Under a survey drone's belly hangs a fixed platform, on which a sprung cradle for the payload stands. Design the platform. Datum: the aircraft's axis, x to the side, y towards the tail.

- It hangs on four M4 posts at (±60.8, ±60.8).
- Four rubber dampers stand on it at (±76, ±78), each with an M4 stud. Together they bear 59 N at worst.
- The cradle passes down through the middle. It is 72 wide in x and 92 long in y, and needs at least 5 mm all round to sway.
- A video unit, 96 × 48 mm, hangs below at y = -80, on M3 screws at x = ±24.
- Two whip antennas with 1/4-36 threaded necks, 6.35 mm across, mount at y = -80, one each side, and lean 37° outwards as they hang.
- Low weight; 200 a year.

Everything but the antennas mounts on one level, so a flat plate does most of the work. I laser-cut it from 2.28 mm 5052 sheet and make two bends. 6061-T6 is stronger, but tends to crack at a bend radius as small as the 2.5 mm used here.

The plate is 196 × 194 mm. Its window is 84 × 104 mm, which leaves the cradle 6 mm on every side. Each damper stands 23 mm from a post, so its 15 N bends the plate by only 0.34 N m. That leaves metal to spare, and three long slots take some of it out.

At y = -80 an ear 24 mm wide runs out on each side and is bent up by 37°. An antenna mounted square to the ear then leans outwards by the same angle, with no bracket. The ears' holes are 6.5 mm, to pass the threaded necks.

CAD program (FreeCAD, mm):

```python
"""Carrier."""

import math
import FreeCAD as App
import Part
from FreeCAD import Vector

X = Vector(1, 0, 0)
Y = Vector(0, 1, 0)
Z = Vector(0, 0, 1)
CLEAR = {3: 3.4, 4: 4.5}
CARRIER_POST_R = 86
CARRIER_T = 2.28
CARRIER_HALF = 98
CARRIER_ENDS = (-104, 90)
CARRIER_WINDOW = (84, 104)
BEND_R = 2.5
EAR_AT, EAR_W, EAR_L, WHIP_ANGLE, WHIP_AT, SMA_HOLE = -80, 24, 36, 37, 26, 6.5
VIDEO_Y, VIDEO_SIZE = -80, (96, 48, 32)
DAMPERS = [(x, y) for x in (-76, 76) for y in (-78, 78)]
MODULE_INSET = 8


def peg(d, start, way, length):
    """A cylinder from start along way."""
    return Part.makeCylinder(d / 2, length, start, way)


def both(half):
    return -half, half


def on_circle(d, count=4, first=45):
    return [(d / 2 * math.cos(a), d / 2 * math.sin(a)) for a in (math.radians(first + 360 * k / count) for k in range(count))]


def centred_box(length, width, thick, y=0):
    return Part.makeBox(length, width, thick, Vector(-length / 2, y - width / 2, 0))


def rounded_box(length, width, thick, radius, y=0):
    box = centred_box(length, width, thick, y)
    return box.makeFillet(radius, [e for e in box.Edges if e.BoundBox.ZLength > thick / 2])


def slot(length, width, thick, centre, rotation=0):
    r = width / 2
    h = length / 2 - r
    outline = Part.Wire([
        Part.LineSegment(Vector(-h, -r, 0), Vector(h, -r, 0)).toShape(),
        Part.Arc(Vector(h, -r, 0), Vector(h + r, 0, 0), Vector(h, r, 0)).toShape(),
        Part.LineSegment(Vector(h, r, 0), Vector(-h, r, 0)).toShape(),
        Part.Arc(Vector(-h, r, 0), Vector(-h - r, 0, 0), Vector(-h, -r, 0)).toShape(),
    ])
    solid = Part.Face(outline).extrude(Z * thick)
    solid.Placement = App.Placement(centre, App.Rotation(Z, rotation))
    return solid


def flange(root, angle, length, width, thick):
    """A bend and its leg. The root's x leads into the bend and its z is the sheet's inner side."""
    section = Part.Face(Part.makePolygon([
        Vector(0, -width / 2, 0),
        Vector(0, width / 2, 0),
        Vector(0, width / 2, thick),
        Vector(0, -width / 2, thick),
        Vector(0, -width / 2, 0),
    ]))
    bend = section.revolve(Vector(0, 0, thick + BEND_R), -Y, angle)
    leg = Part.makeBox(length, width, thick, Vector(0, -width / 2, 0))
    leg = leg.transformed(after_bend(angle, thick).toMatrix())
    return bend.fuse(leg).transformed(root.toMatrix())


def after_bend(angle, thick):
    turn = App.Placement(Vector(0, 0, thick + BEND_R), App.Rotation(Y, -angle))
    return turn * App.Placement(Vector(0, 0, -thick - BEND_R), App.Rotation())


EAR_ROOT = CARRIER_HALF + 4
EAR_ROOTS = [App.Placement(Vector(side * EAR_ROOT, EAR_AT, 0), App.Rotation(Z, 90 - 90 * side)) for side in both(1)]


def module_screws(size):
    return [(x, 0) for x in both(min(size[0] / 2 - MODULE_INSET, 24))]


def carrier_plate():
    plate = rounded_box(2 * CARRIER_HALF, CARRIER_ENDS[1] - CARRIER_ENDS[0], CARRIER_T, 10, sum(CARRIER_ENDS) / 2)
    plate = plate.fuse(centred_box(2 * EAR_ROOT, EAR_W, CARRIER_T, EAR_AT))
    cuts = [rounded_box(*CARRIER_WINDOW, CARRIER_T, 6)]
    for x in both(82):
        cuts.append(slot(96, 16, CARRIER_T, Vector(x, 0, 0), rotation=90))
    cuts.append(slot(96, 20, CARRIER_T, Vector(0, 71, 0)))
    for x, y in DAMPERS + on_circle(2 * CARRIER_POST_R):
        cuts.append(peg(CLEAR[4], Vector(x, y, 0), Z, CARRIER_T))
    for x, y in module_screws(VIDEO_SIZE):
        cuts.append(peg(CLEAR[3], Vector(x, VIDEO_Y + y, 0), Z, CARRIER_T))
    return plate.cut(cuts).removeSplitter()


def make_carrier():
    part = carrier_plate()
    for root in EAR_ROOTS:
        part = part.fuse(flange(root, WHIP_ANGLE, EAR_L, EAR_W, CARRIER_T))
        hole = peg(SMA_HOLE, Vector(WHIP_AT, 0, 0), Z, CARRIER_T)
        part = part.cut(hole.transformed((root * after_bend(WHIP_ANGLE, CARRIER_T)).toMatrix()))
    return part.removeSplitter()


result = make_carrier()
Part.show(result)
```
